A small safety catch keeps the latch lever of a drone's folding arm shut. This spring holds the catch closed; a finger lifts it.

Requirements:
- It sits round the catch's pivot pin, 5.96 mm in diameter, in a slot 18 mm wide along the pin.
- It pushes between two flat faces parallel to the pin: one on the lever, 8 mm from the pin's axis, and one on the catch, 8.5 mm from it. With the catch shut, their outward directions are 155 degrees apart. The lever's face can be reached up to 14 mm from the axis, the catch's up to 11.5 mm.
- Closing torque with the catch shut: about 230 N mm, which a finger feels as 4 N at the grip.
- The catch lifts 8.5 degrees, many times a day.
- Spray mist, fertiliser and water reach it; no grease.
- 800 a year.

A torsion spring fits round the pin and needs no anchor beyond the two faces. I coil it from 1.6 mm stainless spring wire, since the place is wet and unlubricated.

The coil has a mean diameter of 8.54 mm and 5.36 turns. That gives about 7.1 N mm per degree, so a preload of 32 degrees makes the 230 N mm. Lifting the catch by 8.5 degrees adds only a quarter, and the grip stays light to the end. At full lift the wire sees about 840 MPa on the inside of the coil, well within what hard-drawn spring wire takes.

The bore is 6.9 mm free and 6.8 mm with the catch lifted, still 0.8 mm over the pin, so the coil cannot bind when it tightens. A pitch of 1.9 mm leaves 0.3 mm between turns, which keeps them from rubbing, and the spring is 12 mm long in its 18 mm slot. Both ends run off straight as plain legs and simply lean on their faces.

The model shows the spring free, as it is wound, with the legs 52 degrees apart. Between the two faces, with the catch shut, they stand only 20 degrees apart, and the 32 degrees between are the preload. A spring wound with its legs at 20 degrees would only touch the faces and give about 0 instead of 230 N mm. The preload also closes the coil, from 8.54 to 8.4 mm mean diameter.

The model, in CadQuery:

```python
"""Catch spring, drawn free, as it is wound; with the catch shut, its legs stand 32 degrees closer together."""

from math import cos, radians, sin
import cadquery as cq


def polar(r, angle):
    return r * cos(radians(angle)), r * sin(radians(angle))


SPRING_WIRE = 1.6
SPRING_R = 4.27  # 4.2 with the catch shut
SPRING_PITCH = 1.9
SPRING_FROM = 18
SPRING_TURNS = 5 + 128 / 360  # the preload adds 32 degrees
SPRING_LEGS = (10.4, 8.8)


def spring_path():
    high = SPRING_PITCH * SPRING_TURNS
    helix = cq.Wire.makeHelix(SPRING_PITCH, high, SPRING_R, cq.Vector(0, 0, -high / 2))
    coil = helix.rotate(cq.Vector(0, 0, 0), cq.Vector(0, 0, 1), SPRING_FROM).Edges()[0]
    start, end = coil.positionAt(0), coil.positionAt(1)
    first, last = (
        cq.Vector(*polar(long, SPRING_FROM + 90 + turn))
        for long, turn in zip(SPRING_LEGS, (0, 360 * SPRING_TURNS))
    )
    leg = cq.Edge.makeTangentArc(start, coil.tangentAt(0) * -1, start - first)
    # run the first leg from its free end to the coil
    leg_in = cq.Edge.makeThreePointArc(start - first, leg.positionAt(0.5), start)
    leg_out = cq.Edge.makeTangentArc(end, coil.tangentAt(1), end + last)
    return leg_in, coil, leg_out


path = spring_path()
result = (
    cq.Workplane(cq.Plane(origin=path[0].positionAt(0), normal=path[0].tangentAt(0)))
    .circle(SPRING_WIRE / 2)
    .sweep(cq.Wire.assembleEdges(path), transition="transformed")
)
```
